- Body of an upright tank pump: carries the motor, holds the pump stack and leads liquid to the outlet. 8,000 a year.
- Datum: shaft axis and lid top, z = 0. Lid: 140 mm hole, four M6 on 160 mm at 45°.
- Motor: seats at z = 23, 141 mm across, 104 mm bore, four M5 on 130 mm at 45°.
- Bearing 6203, z = 26 to 38, thrust 540 N down.
- Seal seat: 27 mm bore, 8 mm long, top at z = −17.5. A 28 mm thrower turns at z = 10; leakage returns to tank.
- Top chamber: 109 mm bore, rim at z = −37, 2 mm O-ring.
- Three M6 strap studs at radius 58.6 mm, 30/150/270°, 1.8 kN each, nuts turned by spanner.
- Outlet: 3/4 NPT female at 90°, mouth 119 mm out, z = 22.
- 100 L/min, 4.3 bar maximum, alkaline emulsion at 60 °C.

The liquid must pass round the seal and leave sideways under a motor that seats only 23 mm above the lid. The passage therefore dips to z = 11 as a 32 x 12 mm oval, then rises to the outlet. No steel core could leave that shape, so the head is sand cast round a sand core. Alkaline emulsion attacks aluminium, hence iron.

The mould parts through the shaft and outlet axes. The flange top has only about one degree of draft, so the lid bolts seat on it as cast.

Flats above the 8 mm strap lugs give spanner room and leave a 5 mm wall; 0.43 x 45 / 5 is about 4 MPa. The lugs reach 133 mm across and pass the lid hole.

A 34 mm bore leaves a 3 mm shoulder under the bearing and clears the thrower. From there a 6 mm drain crosses the waterway inside its own cast tube. The O-ring groove is 105.8 mm across, which squeezes the ring 20%.

CAD program (build123d, mm):

```python
"""Pump head."""

from math import atan, copysign, degrees, radians, tan
from build123d import *

FLANGE_Z = 190
FRAME_Z = 213
LOWER_BEARING_Z = 216
FIT_LEAD = (0.5, 0.5)
SEAL_LEAD = (1, 3)
GROOVE_W, GROOVE_DEPTH = 2.8, 1.6
STACK_D, STAGE, STAGES = 111, 27, 3
SHEET = 1
STACK_BORE = STACK_D - 2 * SHEET
NEST_D = STACK_BORE - 0.2
STRAP_ANGLES = (30, 150, 270)
STRAP_T = 4
SUCTION_H = 41
STUD_D = 6
STUD_R = (STACK_D + STUD_D) / 2 + 0.1
RIMS = [STRAP_T + SUCTION_H + k * STAGE for k in range(STAGES + 2)]
DISC_Z = 10.5
DISCS = [z + DISC_Z for z in RIMS[:STAGES]]
SEAT_BORE = 27
SEAL_L = 35
SEAT_H = 8
FACE_H = 10
SPRING_H = SEAL_L - SEAT_H - FACE_H
STOP_Z = DISCS[-1] + STAGE + SHEET
FACE_Z = STOP_Z + SPRING_H
SEAT_Z = FACE_Z + FACE_H
FLANGE_D, FLANGE_T, SPIGOT_D, SPIGOT_H, TANK_PCD, TANK_HOLE = 178, 8, 139.8, 3, 160, 7.5
SPIGOT_CHAMFER, SAND_DRAFT = 2, 1 / 54
NECK_D, NECK_FLAT, LUG_T, LUG_R, MOTOR_D = 115, 50, 8, 8, 141
OUTLET_Z, OUTLET_END, OUTLET_ROOT, OUTLET_D, OUTLET_FLATS = 22, 119, 95, 40, 36
NPT_D, NPT_BORE, NPT_PITCH, NPT_FLAT, NPT_TAPER = 26.5, 23.7, 1.814, 0.1, 1 / 16  # at the mouth, ASME B1.20.1
NPT_TURNS, NPT_DEPTH = 9, 22
VOLUTE_D, BOSS_D, LEAK_D, LEAK_Z, THROAT_D, DRAIN_D, DRAIN_Z = 90, 46, 34, -11, 23, 6, -7
NECK_Z, SEAT_TOP = RIMS[-1] - FLANGE_Z, SEAT_Z + SEAT_H - FLANGE_Z
POCKET_BOSS_D, NECK_SPIGOT, FOOT_BORE, SPIGOT_PLAY = 52, 7, 104, 0.06
MOTOR_SPIGOT_D, GROOVE_D, GROOVE_Z = FOOT_BORE - SPIGOT_PLAY, STACK_BORE - 2 * GROOVE_DEPTH, NECK_Z - 4.8
UNDERSIDE = [(0, -SPIGOT_H - 2.5), (SPIGOT_D / 2 - SPIGOT_CHAMFER, -SPIGOT_H)]
DECK_Z, POCKET_Z = FRAME_Z - FLANGE_Z, LOWER_BEARING_Z - FLANGE_Z
LOWER_BEARING = (40, 17, 12)
FOOT_PCD = 130
M6_HOLE = 6.6
FOOT_THREAD = 11
UP = (Align.CENTER, Align.CENTER, Align.MIN)
CUT = Mode.SUBTRACT


def section(*corners):
    """Half section of a round piece; a corner is (r, z) or (r, z, fillet)."""
    with BuildSketch(Plane.XZ) as s:
        Polygon(*[c[:2] for c in corners], align=None)
        for r, z, radius in [c for c in corners if len(c) == 3]:
            fillet(s.vertices().sort_by_distance((r, z))[0], radius)
    return s.sketch


def round_body(d, z0, z1, mode=Mode.ADD):
    with Locations((0, 0, z0)):
        Cylinder(d / 2, z1 - z0, align=UP, mode=mode)


def tapped(d, core, length):
    """Blind thread that runs down from the current places, with its drilled run-out."""
    round_body(d, -length, 0, CUT)
    round_body(core, -length - 2, 0, CUT)


def bored(d, mouth, floor, lead=FIT_LEAD):
    """Bore about z, with a lead-in at its mouth."""
    throat = mouth + copysign(lead[1], floor - mouth)
    revolve(section((0, mouth), (d / 2 + lead[0], mouth), (d / 2, throat), (d / 2, floor), (0, floor)), Axis.Z, mode=CUT)


def ring(outside, bore, height):
    with BuildPart() as p:
        round_body(outside, 0, height)
        Hole(bore / 2)
    return p.part


def outlet_plane(y, z=OUTLET_Z):
    return Plane((0, y, z), (1, 0, 0), (0, 1, 0))


def outlet_boss(end=OUTLET_END):
    with BuildPart() as p:
        with BuildSketch(outlet_plane(66, 11.5)):
            Ellipse(22, 11)
        with BuildSketch(outlet_plane(74, 11.5)):
            Ellipse(22, 11)
        with BuildSketch(outlet_plane(OUTLET_ROOT - 8)):
            Ellipse(OUTLET_FLATS / 2, OUTLET_D / 2 - 1.5)
        with BuildSketch(outlet_plane(OUTLET_ROOT)):
            Ellipse(OUTLET_FLATS / 2 - 0.5, OUTLET_D / 2 - 1)
        loft(ruled=True)
        with BuildSketch(outlet_plane(OUTLET_ROOT)):
            Circle(OUTLET_D / 2)
            Rectangle(OUTLET_FLATS, 2 * OUTLET_D, mode=Mode.INTERSECT)
        extrude(amount=end - OUTLET_ROOT)
    return p.part


def taper_thread():
    """Bore and groove of the pipe thread, from its mouth upward."""
    with BuildPart() as p:
        Cone(NPT_BORE / 2, (NPT_BORE - NPT_DEPTH * NPT_TAPER) / 2, NPT_DEPTH, align=UP)
    turns, depth = [], (NPT_D - NPT_BORE) / 2 + 0.06
    half = NPT_FLAT / 2 + depth * tan(radians(30))
    for z in (k * NPT_PITCH for k in range(-1, NPT_TURNS)):
        r = (NPT_D - z * NPT_TAPER) / 2
        with BuildPart() as turn:
            with BuildLine():
                Helix(NPT_PITCH, NPT_PITCH, r, (0, 0, z), cone_angle=-degrees(atan(NPT_TAPER / 2)))
            sweep(section((r, z - NPT_FLAT / 2), (r, z + NPT_FLAT / 2), (r - depth, z + half), (r - depth, z - half)),
                  is_frenet=True)
        turns.append(turn.part)
    return [p.part, *turns]


def head_waterway(reach=0):
    """Cored room round the seal boss, and the passage that dips under the motor"""
    bottom, boss_end, roof = NECK_Z - NECK_SPIGOT - reach, SEAT_TOP - SEAT_H + 1, DECK_Z - 5
    with BuildPart() as p:
        revolve(section((0, bottom), (VOLUTE_D / 2, bottom), (VOLUTE_D / 2, roof, 5), (BOSS_D / 2, roof + 1, 5),
                        (BOSS_D / 2, boss_end, 3), (0, boss_end)), Axis.Z)
        with Locations(outlet_plane(0, DRAIN_Z)):
            round_body(DRAIN_D + 9, -VOLUTE_D, 0, CUT)
        for y, z, wide, high in ((34, 11, 16, 6), (76, 11, 16, 6), (OUTLET_ROOT - 6, OUTLET_Z, 9.6, 9.5),
                                 (OUTLET_END + reach, OUTLET_Z, 9.6, 9.5)):
            with BuildSketch(outlet_plane(y, z)):
                Ellipse(wide, high)
        loft(ruled=True)
    return p.part


def head_neck():
    """Neck under the flange, with three strap lugs and spanner room over each."""
    with BuildPart() as p:
        round_body(NECK_D, NECK_Z, -SPIGOT_H)
        with BuildSketch(Plane.XY.offset(NECK_Z + LUG_T)), PolarLocations(NECK_FLAT, 3, STRAP_ANGLES[0]):
            Polygon((0, 0), (-1, -35), (10, -35), (10, 35), (-1, 35), align=None)
        extrude(amount=-NECK_Z, mode=CUT)
        with BuildSketch(Plane.XY.offset(NECK_Z)) as lugs:
            with PolarLocations(STUD_R, 3, STRAP_ANGLES[0]):
                Polygon((-12, -22), (LUG_R * 1.45, 0), (-12, 22), align=None)
            fillet(lugs.vertices().sort_by_distance((0, 0))[-3:], LUG_R)
        extrude(amount=LUG_T)
    return p.part


def head_flange():
    """Flange and motor deck. The flange's top has only one degree of draft, so the tank bolts seat on it as cast."""
    with BuildPart() as p:
        round_body(FLANGE_D, 0, DECK_Z)
        split(bisect_by=Plane((0, 0, FLANGE_T + 0.8), z_dir=(SAND_DRAFT, 0, 1)), keep=Keep.BOTTOM)
        round_body(MOTOR_D, 0, DECK_Z)
        fillet(p.edges().filter_by(GeomType.ELLIPSE), 2.5)
        split(bisect_by=Plane.YZ)
        mirror(about=Plane.YZ)
    return p.part


top = POCKET_Z + LOWER_BEARING[2]
with BuildPart() as p:
    add(head_flange())
    revolve(section(*UNDERSIDE, (SPIGOT_D / 2, SPIGOT_CHAMFER - SPIGOT_H), (SPIGOT_D / 2, 0), (0, 0)), Axis.Z)
    round_body(MOTOR_SPIGOT_D, DECK_Z, POCKET_Z)
    round_body(POCKET_BOSS_D, POCKET_Z, top)
    add(head_neck())
    round_body(NEST_D, NECK_Z - NECK_SPIGOT, NECK_Z)
    add(Pos(Z=GROOVE_Z) * ring(STACK_D, GROOVE_D, GROOVE_W), mode=CUT)
    add(outlet_boss())
    add(head_waterway(), mode=CUT)
    bored(LOWER_BEARING[0], top, POCKET_Z)
    round_body(LEAK_D, LEAK_Z, POCKET_Z, CUT)
    round_body(THROAT_D, SEAT_TOP, LEAK_Z, CUT)
    bored(SEAT_BORE, SEAT_TOP - SEAT_H, SEAT_TOP, SEAL_LEAD)
    for cut in taper_thread():
        add(outlet_plane(OUTLET_END).location * Rot(X=180) * cut, mode=CUT)
    with Locations(outlet_plane(0, DRAIN_Z)):
        round_body(DRAIN_D, -NECK_FLAT, 0, CUT)
    with PolarLocations(TANK_PCD / 2, 4, 45):
        Hole(TANK_HOLE / 2)
    with PolarLocations(STUD_R, 3, STRAP_ANGLES[0]):
        round_body(M6_HOLE, NECK_Z, NECK_Z + LUG_T, CUT)
    with Locations((0, 0, DECK_Z)), PolarLocations(FOOT_PCD / 2, 4, 45):
        tapped(5, 4.2, FOOT_THREAD)

result = p.part
```
